Please design the latch that keeps a pool cleaner's lid shut until a finger presses a key in the tail. A press of 8 to 15 N should free it, several times a week for years, in chlorinated water.

Datum: the lower edge of the shell's catch, with the lid shut. The catch faces forward, and the latch hooks under it. The lid offers two bosses for 2.9 mm thread-forming screws, 8 mm to either side, 22.5 ahead and 21.5 above, and a rib at the same height 34.5 ahead, to bear on. The way down past the catch is 26 wide.

The key shows in a notch in the tail, 18.8 wide, with its floor 8.5 below the datum; its face should lie 15 behind the catch. A slot 4 wide through the catch joins the two spaces. We build 30,000 cleaners a year, with one latch each.

The hook has to bend at every opening, so I choose acetal, moulded in one piece with its spring.

A plate 2.6 mm thick lies under the two bosses, and its heel reaches forward under the lid's rib, which takes the tilting load. From its rear end a spring arm hangs down, 24 mm wide, 1.7 mm thick and about 17.8 mm long, with a barb 1.4 mm deep.

The arm hangs 0.2 mm off the catch, so the barb moves 1.2 mm to clear it. The strain is 1.5 x 1.7 x 1.2 / 17.8² = 0.97 %, and the force at the barb, with 2,600 MPa, is about 13 N, as the mould's draft thins the arm to 1.47 mm at its sides. A finger on the middle of the key presses 2 mm higher, which alone would take 16 N, but the plate's rear end bends too and brings it down to about 9 N.

That sets the arm's thickness: at 1.4 mm the latch would open at about 6 N, some 2 N below the 8 N asked.

A web 2.5 mm thick passes through the 4 mm slot to a key 18 mm wide and 15.5 mm high. It joins the arm at the barb, so it doesn't stiffen the spring above. The screw holes are slots open to the sides, which a mould drawn across the profile can form.

The model, in build123d:

```python
"""Latch. Its spring arm hooks under the shell's catch.

The datum, the catch's lower edge, lies at y = 156.5, z = 172, with x = 0 in the middle; y runs to the tail, z up.
"""

import math
from build123d import *

SIDES = (1, -1)  # right and left in the front view


def both(*points):
    """The points and their twins on the other side."""
    return [(s * x, *rest) for x, *rest in points for s in SIDES]


def polar(r, degrees):
    return r * math.cos(math.radians(degrees)), r * math.sin(math.radians(degrees))


WALL = 2.5
LID_REAR = 160.5
LEDGE_W = 4
CATCH_Y = LID_REAR - LEDGE_W
CATCH_Z = 172
KEY_HALF, KEY_Y, KEY_Z = 9, 171.5, (166, 181.5)  # the latch's key in the tail
LATCH_SCREWS, LATCH_Z, LATCH_HEEL = both((8, 134)), 193.5, 122
SMALL = 2.9
X = Vector(1, 0, 0)
Z = Vector(0, 0, 1)


def tan(degrees):
    return math.tan(math.radians(degrees))


def outline(points, plane=Plane.XY):
    """A closed outline through (u, v), or (u, v, r) where the corner is round."""
    spots = [plane.from_local_coords(Vector(*p[:2])) for p in points]
    face = Face(Wire.make_polygon(spots))
    for spot, p in zip(spots, points):
        if len(p) > 2:
            face = face.fillet_2d(p[2], [min(face.vertices(), key=lambda v: (Vector(v) - spot).length)])
    return face.outer_wire()


def across(x):
    """The plane of a side view (y, z) at x."""
    return Plane.YZ.offset(x)


def prism(wire, way):
    return Solid.extrude(Face(wire), way)


def notch(at, way, toward, d, length, reach):
    """A slot with a round end for a screw or a plug to lie in; it is open toward one side."""
    plane = Plane(at, x_dir=toward, z_dir=way)
    a, b, c = (plane.from_local_coords(Vector(*polar(d / 2, angle))) for angle in (92, 180, 268))
    far = [plane.from_local_coords(Vector(reach, s * (d / 2 + reach * tan(2)))) for s in SIDES]
    return prism(Wire([Edge.make_three_point_arc(a, b, c), Edge.make_line(c, far[1]), Edge.make_line(far[1], far[0]), Edge.make_line(far[0], a)]), plane.z_dir * length)


y, z, spring, barb = CATCH_Y - 0.2, CATCH_Z - 0.2, 1.7, 1.4
seat, under, heel, (low, high) = LATCH_Z + 0.05, LATCH_Z - WALL - 0.05, LATCH_HEEL - 3, KEY_Z
with BuildPart() as latch:
    with BuildSketch(across(0)):
        Polygon((heel, seat), (heel, under), (147.6, under), (y - spring, LATCH_Z - 3.9), (y - spring, z - 5.5), (y - 0.8, z - 5.5), (y + barb, z - 1), (y + barb, z), (y, z), (y, LATCH_Z - 2.5), (148, seat), align=None)
    extrude(amount=12, both=True, taper=0.55)
    with BuildSketch(across(0)):
        Polygon((heel + 1, under + 1), (heel + 2, under - 6), (138, under - 6), (152.5, under - 0.5), (147, under + 1), align=None)
        Polygon((y - 1, z - 4.5), (KEY_Y - 1, z - 4.5), (KEY_Y - 1, high - 3), (y + 5, high - 3), (y + 2, z - 0.5), (y - 1, z - 0.5), align=None)
    extrude(amount=1.25, both=True)
    with BuildSketch(across(0)):
        add(Face(outline([(KEY_Y - 2.2, low), (KEY_Y, low, 0.8), (KEY_Y, high, 0.8), (KEY_Y - 2.2, high)])))
    extrude(amount=KEY_HALF, both=True, taper=0.55)
    add([notch((x, v, LATCH_Z - 3), Z, X * x, SMALL + 0.3, 4, 6) for x, v in LATCH_SCREWS], mode=Mode.SUBTRACT)

result = latch.part
```
